All four fingers of a child's prosthetic hand swing through 90° about this one part. Measured from its middle, the fingers' brass bushes, bored 3.1 mm and 6.4 mm long, sit in lugs centred at ±7.3 and ±21.9 mm, between printed plastic ribs that are bored 3.2 mm and leave about 11 mm between supports; the outermost ribs end in seats 60 mm apart, each with a 4.6 mm recess for the 4 mm head of an M2 × 4 screw. Each finger can load it with about 90 N, it goes in from the little finger's side through all the lugs and spring coils, it must come out again for repairs, and it gets sweat.

With 3.1 mm bushes and 3.2 mm ribs, a 3 mm ground bar fits as bought and needs no work on its running surface. Stainless 303 stands sweat and cuts easily.

The ends are tapped M2, 6 mm deep, and a screw at each end keeps the axle from wandering. Its length is 60 mm, so both ends are level with the seats and the 4 mm heads overlap the ribs' bores. With one screw out, the axle pushes through.

The tapped holes reach under the outer fingers, so that is the section to check. Taking 90 N at the middle of an 11 mm span gives 90 × 11 / 4 = 248 N mm. The hollow section has a modulus of 2.1 mm³, so the stress is under 120 MPa, which 303 bears easily.

Each end tapers by 0.2 mm on the radius over the last millimetre, to find its way through four bushes and coils. The bar only needs facing, tapering, drilling and tapping.

CAD program (OpenSCAD, mm):

```openscad
// Knuckle axle.

$fn = 96;

PIVOT_THREAD = 6;
AXLE_D = 3;
AXLE_L = 60;
AXLE_TAPER = [0.2, 1];

r = AXLE_D / 2;
half = AXLE_L / 2;
end = [
    [0, half - PIVOT_THREAD - 2],
    [0.8, half - PIVOT_THREAD - 2],
    [0.8, half - PIVOT_THREAD],
    [1, half - PIVOT_THREAD],
    [1, half],
    [r - AXLE_TAPER[0], half],
    [r, half - AXLE_TAPER[1]]
];

// Revolves a profile of radius and height about Z.
module turned(profile) {
    rotate_extrude() polygon(profile);
}

module axle() {
    turned(concat(end, [for (i = [len(end) - 1 : -1 : 0]) [end[i][0], -end[i][1]]]));
}

axle();
```
